Three hinges of a service flap under a cleaning robot need a wall to hang from. Measured from the hinge axis, the floor plate's underside is 69.8 mm up, with M4 threads 8.5 mm behind the axis at y = ±45 and ±125; the hinge leaves seat on a face 3.5 mm ahead of the axis, each with two M3 screws 15 mm up and 18 mm apart, centred on y = 0 and ±108. Wheel brackets limit the room to y = ±163, a hand may press 50 N on the open flap's edge 170 mm from the axis, and one wall goes into each of 3,000 robots a year.

Through the hinge stops, the hand's 50 N bends the wall most at its top, with a lever of 170 + 70 = 240 mm, or 12 N m. If only 50 mm of sheet worked at each hinge, 2 mm steel would see 12,000/(150 × 4/6) = 120 MPa. The softest DC01 yields at 140 MPa, so 2 mm is enough.

I cut it by laser and fold it once. The wall is 324 mm wide, which leaves 1 mm to each wheel bracket. It runs from the floor plate down to 4 mm above the hinge axis, so the hinge barrels stay free.

The single flange turns rearward at the top, 21 mm deep, because the plate's threads lie on that side. It has four 4.5 mm holes for screws from below. The hinges need threads in thin sheet, so six M3 nuts are pressed into the wall. Powder coat keeps rust off so near the floor.

CAD program (OpenSCAD, mm):

```openscad
// Belly back. X points forward, Y left and Z up; the origin lies on the floor, 99.5 mm ahead of the hinge axis and 20.2 mm below it.

$fn = 96;

CLEAR_4 = 4.5;
CLINCH_3 = 4.2;
THIN = 1.5;
SHEET = 2;
BASE_Z = 90;
FLAP_Z = 16.5;
FLAP_BEND_X = -68;
FLAP_RISE = 8;
FLAP_Y = 162;
HINGE_YS = [-108, 0, 108];
HINGE_PITCH = 18;
HINGE_X = -99.5;
HINGE_HOLES = 15;
BELLY_BACK_X = -96;
BELLY_BACK_SCREWS = [for (y = [-125, -45, 45, 125]) [-108, y]];
SIDES = [1, -1];

HINGE_Z = FLAP_Z + THIN / 2 + (FLAP_BEND_X - HINGE_X) * tan(FLAP_RISE) - THIN / cos(FLAP_RISE);

x = BELLY_BACK_X + SHEET / 2;
high = BASE_Z - SHEET / 2;

function arc(centre, r, from, to, steps = $fn / 4) =
    [for (i = [0:steps])
        let (a = from + (to - from) * i / steps)
        centre + r * [cos(a), sin(a)]];

// Section of the sheet in x and z, bent to an inner radius of one thickness.
module folded(corner, back, low, t) {
    bend = corner - 1.5 * t * [1, 1];
    polygon(concat(
        [[back, corner[1] + t / 2]],
        arc(bend, 2 * t, 90, 0),
        [[corner[0] + t / 2, low], [corner[0] - t / 2, low]],
        arc(bend, t, 0, 90),
        [[back, corner[1] - t / 2]]
    ));
}

// Hole through a thin wall.
module bore(d, reach = 4) {
    cylinder(d = d, h = 2 * reach, center = true);
}

difference() {
    rotate([90, 0, 0])
        linear_extrude(2 * FLAP_Y, center = true)
            folded([x, high], x - 20, HINGE_Z + 4, SHEET);

    for (p = BELLY_BACK_SCREWS)
        translate([p[0], p[1], high])
            bore(CLEAR_4);

    for (y = HINGE_YS, s = SIDES)
        translate([x, y + s * HINGE_PITCH / 2, HINGE_Z + HINGE_HOLES])
            rotate([0, 90, 0])
                bore(CLINCH_3);
}
```
